A power broom's sweeping head has a crossbeam of 50 x 50 x 3 mm square steel tube, and this part joins each end of it to a 4 mm steel side arm. The arm has four 11 mm holes for M10 bolts, 36 mm in front of and behind the beam's axis and 30 mm above and below it. A caster on the arm pushes up with 830 N on a bump, 295 mm ahead of the beam's axis and 66 mm outboard of the joint face. The head works in slush and road salt. Two are needed per machine, 3,000 a year.

The joint has to pass 830 N × 0.295 m = 245 Nm of twist from arm to beam. Four bolts at 47 mm from the axis share it at 1.3 kN each, which is light work for M10.

The flange is a plain 100 x 88 mm plate of S235, so it welds readily to the tube. That outline leaves 14 mm from each bolt centre to the nearest edges. The caster's 66 mm offset also tries to peel the joint with 55 Nm, about 450 N a bolt; 6 mm of plate carries this at low stress.

It is laser cut with its four 11 mm holes, rounded 8 mm at the corners, and powder coated after welding. A 30 mm hole in the middle leaves the tube's end open.

The model, in FreeCAD:

```python
"""Beam flange."""

import FreeCAD as App
import Part
from FreeCAD import Vector

BEAM_FLANGE_T = 6
BEAM_BOLTS = [(u, v) for u in (-36, 36) for v in (-30, 30)]

X = Vector(1, 0, 0)

plate = Part.makeBox(BEAM_FLANGE_T, 100, 88, Vector(0, -50, -44))
corners = [e for e in plate.Edges if e.BoundBox.XLength > BEAM_FLANGE_T / 2]
plate = plate.makeFillet(8, corners)

holes = [
    Part.makeCylinder(11 / 2, BEAM_FLANGE_T + 2, Vector(-1, u, v), X)
    for u, v in BEAM_BOLTS
]
holes.append(Part.makeCylinder(30 / 2, BEAM_FLANGE_T + 2, Vector(-1, 0, 0), X))

result = plate.cut(holes)
Part.show(result)
```
